Please design the open box that holds a 12 V battery's six plate groups in separate, acid-tight cells. We need 200,000 a year.

Heights are from the base. The groups stand in a row at 26.2 mm pitch, undersides at 3 mm. Each is 116 mm wide. Squeezed, it is 22.3 mm thick at height 4.7 and 24.6 mm at 136.7, and must stay squeezed.

The lid measures 165 x 125 mm outside. Its skirt comes down to 150 and is open 162.6 x 122.6 mm there; its ceiling is at 158. Epoxy in the lid must bond your outer walls and partitions. Lips 23.6 x 117.6 mm hang 7 mm from the ceiling into each cell. Metal links cross the partitions through slots 3 mm wide, roofed at 159.

Gas reaches 0.39 bar, and the groups press on the end walls. The tray takes 165 x 125 mm.

The box must resist acid, bond to epoxy and come out of a mould with five deep partitions. Injection moulded ABS does this.

The groups widen upward by 0.5° a side, so I give the cells exactly that draft. The groups then stay squeezed over their full height. The price is in the partitions: 1.2 mm at the rim, 3.9 mm at the floor.

Partitions tie the long walls together, so 3 mm is enough there. The end walls stand alone against gas and plates and get 4.5 mm. They will still bulge, and that needs a test when warm.

At 150 mm the outside steps in to a rim of 162 x 122 mm. The lid's skirt stands on this shoulder, which leaves 0.3 mm for epoxy outside the rim. The rim ends at 157.5 mm, 0.5 mm under the ceiling. Its top edges are chamfered, and the floor's inner edges have a 0.5 mm radius.

The part in CadQuery (millimetres):

```python
"""Container."""

import cadquery as cq

CORNER = 3
DRAFT = 0.5
POCKET_R = 1
ROOT_R = 0.5
LEAD_IN = 0.5
PLAY = 0.15  # a side
BODY_L, BODY_W, FLOOR = 164.8, 124.8, 3
CEILING, RIM_L, RIM_W, RIM_R, SKIRT_H = 158, 162, 122, 2, 8
BOND_TOP = 0.5
RIM, SHOULDER = CEILING - BOND_TOP, CEILING - SKIRT_H
CELLS, PITCH, PARTITION, CELL_W, CELL_R = 6, 26.2, 1.2, 119, 2
CELL_L = PITCH - PARTITION


def level(z):
    return cq.Workplane("XY", origin=(0, 0, z))


def make_container():
    """The end walls, which no partition ties, are the thickest"""
    body = cq.Sketch().rect(BODY_L, BODY_W).vertices().fillet(CORNER)
    rim = cq.Sketch().rect(RIM_L, RIM_W).vertices().fillet(RIM_R)
    cells = (
        cq.Sketch()
        .rarray(PITCH, 1, CELLS, 1)
        .rect(CELL_L, CELL_W)
        .reset()
        .vertices()
        .fillet(CELL_R)
    )
    floor_edges = cq.selectors.BoxSelector(
        (-BODY_L, -BODY_W, FLOOR - PLAY), (BODY_L, BODY_W, FLOOR + PLAY)
    )
    return (
        level(SHOULDER)
        .placeSketch(body)
        .extrude(-SHOULDER, taper=DRAFT)
        .faces("<Z")
        .edges()
        .fillet(POCKET_R)
        .union(level(SHOULDER).placeSketch(rim).extrude(RIM - SHOULDER, taper=DRAFT))
        .cut(level(RIM).placeSketch(cells).extrude(FLOOR - RIM, taper=DRAFT))
        .edges(floor_edges)
        .fillet(ROOT_R)
        .faces(">Z")
        .edges()
        .chamfer(LEAD_IN / 2)
    )


result = make_container()
```
